- This is the turning shell of a spring hinge in a drone's folding arm. It joins the arm to a sprung cam and runs on a fixed pivot.
- Datum: the underside of the arm's root, z = 0, on the hinge axis; mm.
- Arm: glass-filled nylon barrel, 8.1 across, z 0 to 9.5. The part must not turn in it.
- Way in: from below, through a 6.4 hole with one notch 1.6 wide that reaches 3.9 from the axis.
- Fixed pivot: a hardened collar 5.0 across, z -1.7 to -0.1, and a 2.5 pin above it. A clip on the pin has its lower face at z 9.1.
- Sliding cam: 4.84 across, with two opposite ears 1.4 wide that reach 2.9 out. It moves between z 1.0 and 2.9 and must turn with the arm.
- Spring: 4.7 across, from z 2.4 up, 6.0 long at rest; 47 to 71 N.
- Loads: 0.13 N m of torque, 15 N sideways at each bearing. Greased, outdoors.
- 400,000 a year.

Slots, a key and half-millimetre walls in a steel part this small would take many cuts each. At 400,000 a year metal injection moulding pays, in stainless 420; only the pin's bearing is reamed.

The shell is 6.1 across at its foot and tapers 0.5°, so it presses into the nylon as a wedge. Its bore is 5.04 on the collar and 2.53 on the pin, about 9.5 apart, which keeps the arm from rocking.

Two slots, open at the foot and ending at z 3.2, let the cam's ears slide and carry their torque: about 24 N an ear. Above one slot stands a key, 1.4 wide and 3.8 from the axis, which passes the entry notch and locks into the arm. Even alone it would load the nylon with only about 8 MPa.

A 0.7 roof, with its underside at z 8.4, seats the spring and bears up against the clip.

The part in CadQuery (millimetres):

```python
"""Hinge housing."""

import math
import cadquery as cq

GAP = 0.05  # play on each side of the cam's ears, at the slots' top
PIN_SEAT = 2.53
COLLAR_TOP = -0.1
HOUSING_D = 6.1
HOUSING_BORE = 5.04
HOUSING_Z = (-1.5, 9.1)
HOUSING_ROOF = 0.7
HOUSING_DRAFT = 0.5
EAR_WIDE = 1.4
EAR_SLOT_TOP = 3.2
KEY_R = 3.8


def slope(degrees):
    return math.tan(math.radians(degrees))


def housing_skin():
    foot, top = HOUSING_Z
    r = HOUSING_D / 2
    return (
        cq.Workplane("XZ")
        .polyline([(0, foot), (r, foot), (r - (top - foot) * slope(HOUSING_DRAFT), top), (0, top)])
        .close()
        .revolve(360, (0, 0), (0, 1))
    )


def housing_room():
    """The housing's bore, and the slots of the follower's ears."""
    foot, top = HOUSING_Z
    r, roof = HOUSING_BORE / 2, top - HOUSING_ROOF
    bore = (
        cq.Workplane("XZ")
        .polyline([
            (0, foot - 1),
            (r, foot - 1),
            (r, COLLAR_TOP),
            (r - (roof - COLLAR_TOP) * slope(HOUSING_DRAFT), roof),
            (0, roof),
        ])
        .close()
        .revolve(360, (0, 0), (0, 1))
    )
    y_top = EAR_WIDE / 2 + GAP
    y_foot = y_top + (EAR_SLOT_TOP - foot + 1) * slope(HOUSING_DRAFT)
    slots = (
        cq.Workplane("YZ")
        .polyline([(-y_foot, foot - 1), (y_foot, foot - 1), (y_top, EAR_SLOT_TOP), (-y_top, EAR_SLOT_TOP)])
        .close()
        .extrude(KEY_R + 1, both=True)
    )
    return bore.union(slots)


bore = PIN_SEAT

key = (
    cq.Workplane("XY", origin=(KEY_R / 2, 0, EAR_SLOT_TOP))
    .rect(KEY_R, EAR_WIDE)
    .extrude(HOUSING_Z[1] - EAR_SLOT_TOP, taper=HOUSING_DRAFT)
)

result = (
    housing_skin()
    .union(key)
    .cut(housing_room())
    .cut(cq.Workplane("XY").circle(bore / 2).extrude(10, both=True))
)
```
